A lift column stands in the middle of a greenhouse cart, and this part ties its foot to the frame from below. All seats lie in one plane. In mm, x runs to the rear from the front axle and y from the cart's middle:

- post, 60 x 60, with M6 threads at x 7 and 37, y ±15
- pulley housing, 60 x 60 about x -38, with M6 threads at (-53, -17) and (-23, -17)
- 40 mm bar along x, ending at -69, with M6 slot nuts on y 0
- 40 mm bar across, x 146 to 186, with M6 slot nuts on x 166

The housing is open below from x -56 to -20 and y -3 to 30. Water, the belt and a key must pass there. A thin cover with 3.4 mm holes at (-38, -7) and (-38, 35) closes it from underneath.

Allow for 160 N down and a tilting moment of 15 N m. Thirty a year.

All four neighbours share one plane, so a flat plate joins them without a fold. I cut it by laser from 8 mm 5052 and leave it bare. It is 80 mm wide under the column and narrows to 40 mm at the front, where it only has to cover the bar.

Ten 6.6 mm holes take M6 screws from below: four into the post, two into the housing and two into each bar. The window repeats the housing's opening, with 4 mm corners. Beside it two M3 holes are tapped through the plate, so the cover comes off without loose nuts.

The window makes the weakest section. Next to a screw hole 80 - 33 - 6.6 = 40 mm of width is left, with a section modulus of 40 x 8² / 6 = 430 mm³. The full 15 N m gives 35 MPa there, far below yield.

The model, in build123d:

```python
"""Foot plate."""

import math
from collections import defaultdict, namedtuple
from build123d import *

Z = Vector(0, 0, 1)
PITCH = {1.6: 0.35, 3: 0.5, 4: 0.7, 5: 0.8, 6: 1, 8: 1.25}  # ISO coarse threads
CLEAR = {1.6: 1.8, 3: 3.4, 4: 4.5, 5: 5.5, 6: 6.6, 8: 9}  # ISO 273 medium holes
K_FACTOR = 0.38
Series = namedtuple("Series", "cell cavity shoulder floor core corner")
SERIES_40 = Series(40, 10, 11.3, 6, 6.8, 6.8)
SERIES_30 = Series(30, 8, 9.5, 5, 5, 4)
BAR = SERIES_40.cell
LOW_RAIL = (-72, 146)
LOW_BAR_X = LOW_RAIL[1] + BAR / 2
COLUMN = 60
COLUMN_X = -8  # where lift profile and post meet
LIFT_X, POST_X = COLUMN_X - COLUMN / 2, COLUMN_X + COLUMN / 2
FOOT_PLATE = 8
FOOT_SCREWS = [(LIFT_X + x, -17) for x in (-15, 15)]
SPINE_SCREWS = (-135, -90)
LOW_BAR_SCREWS = (-25, 25)
PULLEY_ROOM_DEPTH = 33
DRAIN = 36  # open under the pulley: for water, for threading the belt and for the set screw's key
DRAIN_SCREWS = [(LIFT_X, y) for y in (-7, 35)]
Drilling = namedtuple("Drilling", "at along d depth thread", defaults=(0,))


def frame(point, axis=Z, along=None):
    """A place whose z runs along axis and whose x runs along along."""
    return Location(Plane(origin=point, z_dir=axis, x_dir=along))


def half(size, middle=0):
    return middle - size / 2, middle + size / 2


def outline(corners, radius=0):
    """A polygon; a corner's third number is its own radius."""
    with BuildSketch(mode=Mode.PRIVATE) as shape:
        Polygon(*(c[:2] for c in corners), align=None)
        for corner in corners:
            if r := corner[2] if len(corner) > 2 else radius:
                fillet(shape.vertices().sort_by_distance((*corner[:2], 0))[0], r)
    return shape.sketch


def rectangle(x, y, radius=0):
    return outline([(x[0], y[0]), (x[1], y[0]), (x[1], y[1]), (x[0], y[1])], radius)


def holes(d, places):
    """Round holes in the open sketch."""
    with Locations(*places):
        Circle(d / 2, mode=Mode.SUBTRACT)


def tapped(at, along, size, depth):
    """A tapped hole, drilled three pitches deeper than its thread."""
    return Drilling(Vector(at), along, round(size - PITCH[size], 1), depth + 3 * PITCH[size], (size, depth))


def drill(drillings):
    """Cuts drilled holes, with the drill's point and the thread at its major diameter."""
    tools = []
    for at, along, d, depth, thread in drillings:
        mouth = [(thread[0] / 2, 0), (thread[0] / 2, thread[1]), (d / 2, thread[1])] if thread else [(d / 2, 0)]
        corners = [(0, 0), *mouth, (d / 2, depth), (0, depth + 0.3 * d)]
        tools.append(frame(at, along) * Solid.revolve(Face(Wire.make_polygon([(r, 0, z) for r, z in corners])), 360, Axis.Z))
    add(tools, mode=Mode.SUBTRACT)


def allowance(t, angle=90):
    """The flat length of a bend whose inside radius is the thickness."""
    return math.radians(abs(angle)) * (1 + K_FACTOR) * t


def fold(flat, t, bends=()):
    """Thickens a flat pattern and folds it; each bend starts on the base or on an earlier flange."""
    zones = []
    for start, end, angle in bends:
        start, end = Vector(start), Vector(end)
        across = (end - start).normalized().cross(Z) * allowance(t, angle)
        zones.append((start - across / 2, end - across / 2, across))
    strips = [Face(Wire.make_polygon([a, b, b + across, a + across])) for a, b, across in zones]
    panels = (flat - strips if strips else flat).faces()
    places, solids = defaultdict(Location), []
    for (a, b, across), bend in zip(zones, bends):
        root, flange = (min(range(len(panels)), key=lambda k: panels[k].distance_to((a + b) / 2 + across * f)) for f in (-0.1, 1.1))
        hinge = Axis(a + Z * (2 * t if bend.angle > 0 else -t), (a - b) * math.copysign(1, bend.angle))
        solids.append(places[root] * Solid.revolve(Face(Wire.make_polygon([a, b, b + Z * t, a + Z * t])), abs(bend.angle), hinge))
        places[flange] = places[root] * Pos(hinge.position) * Location((0, 0, 0), hinge.direction, abs(bend.angle)) * Pos(-hinge.position - across)
    add(solids + [places[k] * Solid.extrude(panel, Z * t) for k, panel in enumerate(panels)])


def cells(series, nx, ny):
    return [((i - (nx - 1) / 2) * series.cell, (j - (ny - 1) / 2) * series.cell) for i in range(nx) for j in range(ny)]


POST_CORES = [(POST_X + x, y) for x, y in cells(SERIES_30, 2, 2)]
DRAIN_Y = (COLUMN / 2 - PULLEY_ROOM_DEPTH, COLUMN / 2)
FOOT_PLATE_TAPS = [tapped((x, y, FOOT_PLATE), -Z, 3, FOOT_PLATE + 1) for x, y in DRAIN_SCREWS]


def foot_plate_flat():
    with BuildSketch() as flat:
        add(outline([(SPINE_SCREWS[0] - 15, -20), (LIFT_X - 40, -40), (LOW_BAR_X + BAR / 2, -40), (LOW_BAR_X + BAR / 2, 40), (LIFT_X - 40, 40), (SPINE_SCREWS[0] - 15, 20)], 5))
        holes(CLEAR[6], [*POST_CORES, *FOOT_SCREWS, *((x, 0) for x in SPINE_SCREWS), *((LOW_BAR_X, y) for y in LOW_BAR_SCREWS)])
        add(rectangle(half(DRAIN, LIFT_X), DRAIN_Y, 4), mode=Mode.SUBTRACT)
    return flat.sketch


flat = foot_plate_flat()
t = FOOT_PLATE
drillings = FOOT_PLATE_TAPS
bends = ()

with BuildPart() as sheet:
    fold(flat, t, bends)
    if drillings:
        drill(drillings)

result = sheet.part
```
